Where each arm of a spraying drone leaves the centre's plastic shell, spray and wash water must be kept out. The arm is a plain 30 mm tube. The shell is in two halves that meet on the tube's axis, each with a half-round notch, so that together they leave a 36 mm hole. Their walls are up to 1.6 mm thick and lean inward by 3° above and below the joint. The joint is 1 mm wide and filled by a sealing strip, whose 1 mm thick back laps the walls inside and ends at the hole. At the two rear arms the flat wall ends 18.5 mm to one side of the tube's axis, where it turns outward by 37°. The part goes onto the tube before the shell closes round it, and must stay put under vibration. 1,800 are needed a year.

Sealing against both a tube and a split hole calls for something soft that the shell itself can trap. A grommet moulded in EPDM does this and stands up to water and weather.

Its bore is 29.4 mm, so it stretches 0.6 mm over the tube and grips without glue. The 36 mm neck fills the hole. The groove is 3 mm wide although the wall is 1.6 mm: out to the inner lip's 20.5 mm radius a 3° lean moves the wall another 1.1 mm, and 2.7 mm in all must fit. At the joint the wall and the strip's back take 2.6 mm, and over the 3 mm that the strip reaches up and down the lean adds 0.2 mm: 2.8 mm, which fits too. The outer lip is 43 mm across and covers the hole's edge by 3.5 mm. The inner one is 41 mm, enough to hold the collar in place. The outer lip's rim is rounded. The whole ring is only 8 mm long.

At the two rear arms the outer lip needs more flat wall than the shell gives it. It reaches 21.5 mm from the axis, 3 mm past the end of the flat, where the wall stands up to 2.3 mm in its way and keeps it from lying down. A lip that stopped at the end of the flat would cover the hole's edge by only 0.5 mm. The shell's designer is therefore asked to carry the flat there, on both halves, on to 23 mm from the axis, measured to where the corner's rounding begins. That leaves 1.5 mm beside the lip, and one collar suits all six arms. Until the shell has this longer flat, the lip does not seal at the two rear arms.

The model, in build123d:

```python
"""Arm collar. A grommet round the tube; the shells' walls lie in its groove, below z = 0."""

import math
from build123d import *

RUBBER_GRIP = 0.6
COLLAR_NECK, COLLAR_D, COLLAR_LIP, COLLAR_GROOVE = 36, 43, 3, 3
TUBE_D = 30


def near(vertices, *points, within=0.5):
    return [v for v in vertices if any(math.dist((v.X, v.Y), p) < within for p in points)]


r, neck, lip = (TUBE_D - RUBBER_GRIP) / 2, COLLAR_NECK / 2, COLLAR_D / 2
with BuildPart() as collar:
    with BuildSketch(Plane.XZ) as section:
        Polygon((r, COLLAR_LIP), (r, -COLLAR_GROOVE - 2), (lip - 1, -COLLAR_GROOVE - 2), (lip - 1, -COLLAR_GROOVE), (neck, -COLLAR_GROOVE), (neck, 0), (lip, 0), (lip, COLLAR_LIP), align=None)
        fillet(near(section.vertices(), (lip, COLLAR_LIP)), 2)
    revolve(axis=Axis.Z)

result = collar.part
```
